Three chemical cabinets in a row are held to the floor by lugs at the foot of their back walls, two to each. Design the lug.

- It joins a flat, upright polypropylene wall that reaches the floor. Datum: the wall's outer face and the floor.
- It takes one M12 floor anchor with a 24 mm washer. A socket spanner must reach the nut from above.
- Worst case: someone leans on a cabinet whose drum is out. Each lug then bends by 75 N·m about the wall's face, with a pull of 2 kN in its anchor and 150 N sideways.
- Acid drips and wet floors.
- 120 a year.

Bending at the wall settles the size. A solid block 60 wide and 40 high has a section modulus of 60 × 40² / 6 = 16,000 mm³, so 75 N·m gives 4.7 MPa. Across the anchor's hole 46 mm of width remain, where even the full 75 N·m would give only 6.1 MPa. Polypropylene yields near 30 MPa, and it can be hot-gas welded to the wall and shrugs off acid. The weld will be weaker than the block and should be pulled in a test.

The lug reaches 60 out from the wall. Its 14 mm hole gives the M12 anchor 2 mm of play for drilling errors. The hole sits 35 from the wall, 5 beyond the middle, which leaves room for the socket. Under the washer, 2 kN presses with about 7 MPa.

It is routed from thick sheet in one set-up. The two outer upright corners are rounded to 12, where feet and mops pass; the wall side stays square for the weld.

CAD program (OpenSCAD, mm):

```openscad
// Anchor lug. The origin is in the middle of its top face: the wall is at y = -30, the floor at z = -40.

$fn = 96;

LUG = 60;  // lug for an M12 floor anchor
LUG_T = 40;
LUG_HOLE = 14;
LUG_R = 12;  // rounding of the two corners at +y
eps = 0.01;

module outline() {
    hull() {
        for (x = [-1, 1])
            translate([x * (LUG / 2 - LUG_R), LUG / 2 - LUG_R])
                circle(r = LUG_R);
        translate([-LUG / 2, -LUG / 2])
            square([LUG, LUG / 2]);
    }
}

difference() {
    translate([0, 0, -LUG_T])
        linear_extrude(height = LUG_T)
            outline();
    translate([0, 5, -LUG_T - eps])
        cylinder(d = LUG_HOLE, h = LUG_T + 2 * eps);
}
```
